A casting on a 20 t press rests on three upright pins, screwed into an aluminium plate and set to height by hand. This is the pin for middle heights. Heights are from the plate's top.

- Plate: 40 mm thick, M16 x 2 through hole. At least 24 mm of the pin stays in the plate; the foot may pass below it.
- Tip: settable anywhere from 100 to 125 mm.
- Locking: a nut on a 3 mm washer. The nut is 32 mm tall and tapped M16 x 2 right through. Above its lower 15 mm the thread's core is widened to 14.8 mm, which can guide a plain shank.
- Load: 65.3 kN straight down, with the tip free to move sideways.
- The casting may rest on bare metal; the tip must not chip.
- Oil, grit and damp.
- 6,000 a year, with 4,000 more pins of the same thread in other lengths.

Length follows from the highest setting: 125 mm of height plus 24 mm in the plate makes 149 mm, rounded up to 150 mm. At the lowest, 98 mm, the foot is 52 mm deep. The nut's full thread ends 18 mm above the plate, so the pin's thread is 52 + 18 = 70 mm long.

The shank is 14.6 mm. That is the pitch diameter from which an M16 thread is rolled, and it slips into the nut's 14.8 mm core. Above the nut the pin has 91 mm free, and buckles at π² x 205,000 x 2,230 / (2 x 91)² = 136 kN. Yielding lowers that to an estimated 109 kN, to be tested.

The tip is flat with a 1 mm chamfer. Its 12.6 mm face carries 524 MPa, so the steel is 42CrMo4, tempered to about 900 MPa yield and tough rather than glass-hard. A 1.5 mm chamfer at the foot starts the thread.

Ten thousand pins a year justify rolling dies. Wire is cut, pointed, rolled, hardened, tempered and blackened.

The part in OpenSCAD (millimetres):

```openscad
// Medium pin, tip up. Z = 0 is its foot, which stands 24 to 52 mm below the plate's top.

$fn = 96;

THREAD_D = 16;
MEDIUM_L = 150;
SHANK_D = 14.6;  // pitch diameter of M16 6g, from which the thread is rolled
TIP = 1;
THREAD_L = 70;
LEAD_IN = 1.5;
length = MEDIUM_L;
thread_length = THREAD_L;

module pin() {
    rotate_extrude()
        polygon([
            [0, 0],
            [THREAD_D / 2 - LEAD_IN, 0],
            [THREAD_D / 2, LEAD_IN],
            [THREAD_D / 2, thread_length],
            [SHANK_D / 2, thread_length],
            [SHANK_D / 2, length - TIP],
            [SHANK_D / 2 - TIP, length],
            [0, length]
        ]);
}

pin();
```
